Halfway along the top of a track frame, a roller keeps the rubber belt from sagging, and this part holds the roller. It stands on a flat surface 114 mm wide with four M6 nuts beneath, 76 mm apart along the track and 64 across. The roller is 84 mm in diameter and 94 mm long, on a fixed axle 106 mm long with an M6 thread in each end, and its centre must be 55 mm above that surface so that it touches the belt's underside at 97 mm; the belt's top run weighs about 55 N, mud and stones fall through, and 600 are wanted each year.

A bent U does the whole job in one piece. It is laser cut from 4 mm S235 and both cheeks are bent up. They stand 106 mm apart inside, so the axle fits between them and a screw through each cheek clamps it. Outside they measure 114 mm, the width of the surface below.

At 55 N the sheet is far from its limit. I choose 4 mm so that a stone caught by the roller doesn't bend a cheek.

The cheeks are 40 mm wide with round tops, and end 75 mm up, 22 mm below the belt. The foot spreads to 100 mm along the track to take the screws on their 76 mm spacing. It is only 84 mm wide across, so its edges stay clear of the bends. The roller's underside passes 9 mm above it. All holes are 6.6 mm.

CAD program (CadQuery, mm):

```python
"""Roller bracket."""

import cadquery as cq

CLEARANCE_HOLE = {3: 3.4, 4: 4.5, 5: 5.5, 6: 6.6, 8: 9, 10: 11}
LUG_R = 8
SPROCKET_Z = 223
SPROCKET_ROOT_D = 216
TOP_RUN_Z = SPROCKET_Z + SPROCKET_ROOT_D / 2
ROLLER_D = 84
ROLLER_Z = TOP_RUN_Z - ROLLER_D / 2
PLATE_T, PLATE_GAP = 6, 102  # the surface below is a cover 102 wide between the edges of two 6 mm plates
PLATE_OUT = PLATE_GAP / 2 + PLATE_T
PLATE_TOP = 234
BRACKET_T, BRACKET_W, BRACKET_FOOT_L, BRACKET_FOOT_W, BRACKET_SCREW, BRACKET_GRID = 4, 40, 100, 84, 6, (76, 64)


def bent_channel(length, width, height, t):
    """A sheet channel along X, open at the top, bent with an inside radius of one thickness."""
    upright = (True, True, False)
    outside = cq.Workplane("XY").box(length, width, height, centered=upright).edges("|X and <Z").fillet(2 * t)
    inside = (
        cq.Workplane("XY", origin=(0, 0, t))
        .box(2 * length, width - 2 * t, height, centered=upright)
        .edges("|X and <Z")
        .fillet(t)
    )
    return outside.cut(inside)


BRACKET_RISE = ROLLER_Z - PLATE_TOP
BRACKET_TOP = BRACKET_RISE + BRACKET_W / 2

rounded_end = cq.Workplane("XZ").slot2D(2 * BRACKET_TOP, BRACKET_W, 90).extrude(2 * PLATE_OUT, both=True)
foot = (
    cq.Workplane("XY")
    .box(BRACKET_FOOT_L, BRACKET_FOOT_W, BRACKET_T, centered=(True, True, False))
    .edges("|Z")
    .fillet(LUG_R)
)
foot_holes = (
    cq.Workplane("XY")
    .rarray(*BRACKET_GRID, 2, 2)
    .circle(CLEARANCE_HOLE[BRACKET_SCREW] / 2)
    .extrude(2 * BRACKET_T, both=True)
)
roller_hole = (
    cq.Workplane("XZ")
    .center(0, BRACKET_RISE)
    .circle(CLEARANCE_HOLE[BRACKET_SCREW] / 2)
    .extrude(2 * PLATE_OUT, both=True)
)

bracket = (
    bent_channel(2 * BRACKET_W, 2 * PLATE_OUT, BRACKET_TOP, BRACKET_T)
    .intersect(rounded_end)
    .union(foot)
    .cut(foot_holes)
    .cut(roller_hole)
)

result = bracket
```
